Housing for the motor controller of a small walking robot, open at the top; the lid is someone else's part. Its lips reach 1.2 mm down into the box, 0.3 mm inside the walls.

Datum: the middle of the underside, on a sheet shelf; x rearward.
- The shelf has M3 holes at (3, ±20) and (-17, ±20). The board's holes match them.
- The shelf's front edge turns up in a lip 10 mm high. Its inner face is at x = -28, and the bend's inner radius is 2 mm.
- Board: x = ±23, y = -33 to 25, 1.6 mm thick. Relays stand 10.7 mm above it, solder tails 2.1 mm below. Four sockets face rearward between y = -31.7 and 22.7.
- A rocker switch in the lid at (3, 32) hangs 14.5 mm below the lid's underside and is 13.2 mm long in y.
- Lid screws: 2.2 mm tapping, at (±20.5, ±37.5), reaching 7.5 mm down.
- Posts 10 mm thick stand at (33, ±42). A deck lies 34 mm above the shelf; the lid and switch need 5 mm of that.

The board gets warm and needs some air. Indoors, ten a year.

At ten a year the box is printed in PETG, floor down, with no supports.

Outside it is 52 x 86 x 18 mm with 2 mm walls. The 48 mm inside leaves the board 1 mm at each edge. The length leaves a bay beyond the board for the switch, whose tags stop 1.5 mm above the floor. The rear wall stays 2 mm from the posts, and the front wall 2 mm from the shelf's lip, where the bend begins.

Height decides the board's supports. Four posts of 2.6 mm clear the 2.1 mm solder tails, and 2 + 2.6 + 1.6 + 10.7 = 16.9 mm keeps the relays 1.1 mm under the lid. The lid's lips reach 0.1 mm lower than the relays' tops, but only over the outer 0.5 mm of the board's long edges, where no relay may stand. The posts have 3.4 mm holes right through, so the same M3 bolts hold board, box and shelf.

A 56 mm wide notch in the rear wall, open from the board's underside to the top, lets plugs reach all four sockets and lets air in.

Corner columns, 8 mm wide, have 1.9 mm pilot holes 10 mm deep for the lid's screws.

The part in CadQuery (millimetres):

```python
"""Control box."""

import cadquery as cq

M3_CLEAR = 3.4
SHELF_HOLES = [(x, y) for x in (80, 100) for y in (-20, 20)]  # forward of the robot's middle; BOX_X is the box's place from there, rearward
BOX_D, BOX_W, BOX_H, BOX_R, BOX_WALL = 52, 86, 18, 5, 2
BOX_X = -83
LID_SCREWS = [(x, y) for x in (-20.5, 20.5) for y in (-37.5, 37.5)]
POST_D = 7
POST_H = 2.6
LID_PILOT = 1.9
LID_PILOT_DEEP = 10
NOTCH_W = 56
NOTCH_Y = -4.5
BOARD_HOLES = [(-x - BOX_X, y) for x, y in SHELF_HOLES]
UP = (True, True, False)

floor = cq.Workplane("XY", origin=(0, 0, BOX_WALL))

lid_posts = (
    floor.pushPoints(LID_SCREWS)
    .rect(POST_D + 1, POST_D + 1)
    .extrude(BOX_H)
    .edges("|Z")
    .fillet(POST_D / 2)
)
pocket = (
    floor.box(BOX_D - 2 * BOX_WALL, BOX_W - 2 * BOX_WALL, BOX_H, centered=UP)
    .edges("|Z")
    .fillet(BOX_R - BOX_WALL)
    .cut(lid_posts)
)
board_posts = floor.pushPoints(BOARD_HOLES).circle(POST_D / 2).extrude(POST_H)
notch = cq.Workplane("XY", origin=(BOX_D / 2, NOTCH_Y, BOX_WALL + POST_H)).box(
    3 * BOX_WALL, NOTCH_W, BOX_H, centered=UP
)  # for the four sockets, and for air

result = (
    cq.Workplane("XY")
    .box(BOX_D, BOX_W, BOX_H, centered=UP)
    .edges("|Z")
    .fillet(BOX_R)
    .cut(pocket)
    .union(board_posts)
    .copyWorkplane(cq.Workplane("XY", origin=(0, 0, BOX_WALL + POST_H)))
    .pushPoints(BOARD_HOLES)
    .hole(M3_CLEAR)
    .copyWorkplane(cq.Workplane("XY", origin=(0, 0, BOX_H)))
    .pushPoints(LID_SCREWS)
    .hole(LID_PILOT, LID_PILOT_DEEP)
    .cut(notch)
)
```
